- Small foot that locates a lift-off plastic cover on a steel top panel; one at each side of the cover, 600 a year.
- Datum: centre of a hole in the panel, at its upper face.
- Hole: 11 mm across the machine, 6 mm front to back, in 1.5 mm sheet.
- The cover's flat side wall stands 5 mm outboard of the hole's centre; the foot is carried by that wall.
- The cover's front wall starts 7 mm in front of the centre and leans back at about 70° from the panel.
- An opening for the foil roll begins 9 mm behind the centre.
- The cover is set down by eye from above and lifts straight off. It weighs under 1 kg.
- It is seen through the cover and wiped with ethanol.

Users lower the cover without seeing the holes well, so the foot has to find its own way in. Its peg is 5 mm long at the panel and narrows to 3 mm at the tip, 6 mm down. In the 6 mm hole that gives 1.5 mm of lead each way at first and 0.5 mm of play when seated.

Above the panel, a 7 mm wide leg rises 28 mm against the side wall. It leans at 69°, so it keeps about 4 mm behind the front wall all the way up. The leg gives 7 × 28 = 196 mm² to glue.

I cut the whole outline by laser from 10 mm clear PET, which glues well to a PET cover and hardly shows. The sheet's thickness is the tab's width, with 0.5 mm of play at each side of the hole. With straight sides the peg would have no taper in that direction, and users would have to meet the hole within 0.5 mm sideways, which is too fine by eye. So both side faces of the peg have a bevel, milled or filed after the laser, from nothing at the panel to 1 mm at the tip; the tip is 8 mm wide and has 1.5 mm of lead sideways too. Both sides take the same piece.

CAD program (OpenSCAD, mm):

```openscad
// Cover tab. x runs back, y up from the panel's upper face and z to the right.
// The origin lies on the tab's left face, 5 mm left of the hole's centre.

$fn = 96;

HOOD_LEAN = 72;
HOOD = [4, [420, -15], 4, [76, -109], 4, [400, -20], 4, [20, -108], 10];
TAB_W = 10;
TAB_L = 7;
TAB_H = 30;
PEG_L = 5;
PEG_DROP = 6;
PEG_BEVEL = 1; // off each side face at the peg's tip

lean_angle = HOOD_LEAN + HOOD[1][1] / 5;
lean = TAB_H * [cos(lean_angle), sin(lean_angle)];

module tab() {
    difference() {
        linear_extrude(height = TAB_W)
            polygon([
                [-TAB_L / 2, 0],
                [-PEG_L / 2, 0],
                [1 - PEG_L / 2, -PEG_DROP],
                [PEG_L / 2 - 1, -PEG_DROP],
                [PEG_L / 2, 0],
                [TAB_L / 2, 0],
                lean + [TAB_L / 2, 0],
                lean - [TAB_L / 2, 0]
            ]);
        // Wedges that bevel the peg's side faces, from nothing at the panel; they run on below the tip
        rotate([0, -90, 0])
            linear_extrude(height = TAB_L, center = true)
                for (face = [0, TAB_W])
                    polygon([
                        [face, 0],
                        [face - 2 * PEG_BEVEL, -2 * PEG_DROP],
                        [face + 2 * PEG_BEVEL, -2 * PEG_DROP]
                    ]);
    }
}

tab();
```
